This arm carries the fixed electrode of a spot welding gun, with 4.6 kA at half duty and its cooling water. Distances run from the front face of the clamp that holds it, which has a 34 mm bore 74 mm long. The electrode stands 356 mm in front and is pressed down with 1.13 kN. Its 25 mm tubular holder ends 199 mm in front, with an O-ring 9 mm from that end, and is gripped by a band clamp, 22 mm wide, for 34 to 37 mm. An insulating sleeve of 36.2 mm bore covers the arm. A 5 mm inner tube brings water along the axis from the rear; it ends 61 mm behind the clamp's front face and slides in a pressed-in seat, 8.75 mm across and 12 mm long. G1/8 elbows fit the rear end and one side, 18 mm in front. 200 a year.

The arm is beam, conductor and water pipe in one. Brass bar does all three at a fair price: 200 mm of it drops about 0.1 V, which the water carries off as heat.

It is 333 mm long and 36 mm across, which fits sleeve and band clamp. The last 74 mm are turned to 33.97 mm, and the shoulder sets the arm's depth in its clamp. There the bending is 1,130 × 356 = 402 N m, or 105 MPa, about half the yield of drawn bar. The corner is sharp, so fatigue needs a test.

The front socket is 25.04 mm and 60 mm deep. Slits 1.5 mm wide let the band close it, but they stop at 34 mm, so the O-ring at 51 mm seals in whole metal.

A 21 mm bore runs 234 mm deep for the returning water, which leaves by the side port. From the rear an 8.2 mm hole meets it, widened to 8.7 mm for 30 mm with a flat floor for the tube's seat.

CAD program (CadQuery, mm):

```python
"""Lower arm. x runs rearward from its front end, which lies 259 mm in front of the clamp's front face; z is up."""

from math import radians, tan
import cadquery as cq

G18, G18_CORE = 9.73, 8.8  # ISO 228 G1/8
POINT = 140  # angle of the drills' points

CHEEK_FRONT = -126
ARM_D = 36
ROOT_D = 34
HOLDER_D = 25
CLAMP_L = 74
LOWER_FRONT = -385
LOWER_L = CHEEK_FRONT + CLAMP_L - LOWER_FRONT
SOCKET_L, ARM_BORE, ARM_WAY, ARM_DRILLED = 60, 21, 8.2, 96  # water ways
SEAT_D = 8.7
SEAT_DEPTH = 30
ARM_SLIT = (1.5, 34)
LOWER_PORT = -144 - LOWER_FRONT
PORT_SEAT = 16


def tip(d, point=POINT):
    """Length of a drill's point."""
    return d / 2 / tan(radians(point / 2))


def spin(points, start=(0, 0), end=(1, 0)):
    return cq.Workplane("XY").polyline(points).close().revolve(360, start, end)


socket_r = (HOLDER_D + 0.04) / 2
arm_r = ARM_D / 2
root_r = (ROOT_D - 0.03) / 2
shoulder = LOWER_L - CLAMP_L

body = spin([
    (SOCKET_L, 0),
    (SOCKET_L, socket_r),
    (1, socket_r),
    (0, socket_r + 1),
    (0, arm_r - 0.8),
    (0.8, arm_r),
    (shoulder - 0.5, arm_r),
    (shoulder, arm_r - 0.5),
    (shoulder, root_r),
    (LOWER_L - 1, root_r),
    (LOWER_L, root_r - 1),
    (LOWER_L, 0),
])

bore_end = LOWER_L - ARM_DRILLED - 3
front_bore = spin([
    (0, 0),
    (0, ARM_BORE / 2),
    (bore_end, ARM_BORE / 2),
    (bore_end + tip(ARM_BORE, 118), 0),
])

rear_bore = spin([
    (LOWER_L, 0),
    (LOWER_L, G18 / 2),
    (LOWER_L - 7.5, G18 / 2),
    (LOWER_L - 7.5, G18_CORE / 2),
    (LOWER_L - 10, G18_CORE / 2),
    (LOWER_L - 10 - tip(G18_CORE - SEAT_D), SEAT_D / 2),
    (LOWER_L - SEAT_DEPTH, SEAT_D / 2),
    (LOWER_L - SEAT_DEPTH, ARM_WAY / 2),
    (LOWER_L - ARM_DRILLED, ARM_WAY / 2),
    (LOWER_L - ARM_DRILLED - tip(ARM_WAY), 0),
])

side_port = spin(
    [
        (LOWER_PORT, arm_r),
        (LOWER_PORT + 17 / 2, arm_r),
        (LOWER_PORT + 17 / 2, PORT_SEAT),
        (LOWER_PORT + G18 / 2, PORT_SEAT),
        (LOWER_PORT + G18 / 2, PORT_SEAT - 7.5),
        (LOWER_PORT + G18_CORE / 2, PORT_SEAT - 7.5),
        (LOWER_PORT + G18_CORE / 2, 1),
        (LOWER_PORT, 1 - tip(G18_CORE)),
    ],
    (LOWER_PORT, 0),
    (LOWER_PORT, 1),
)

slit = cq.Workplane("XY").box(ARM_SLIT[1], ARM_SLIT[0], 2 * ARM_D).translate((ARM_SLIT[1] / 2, 0, 0))

result = body.cut(front_bore).cut(rear_bore).cut(side_port).cut(slit)
```
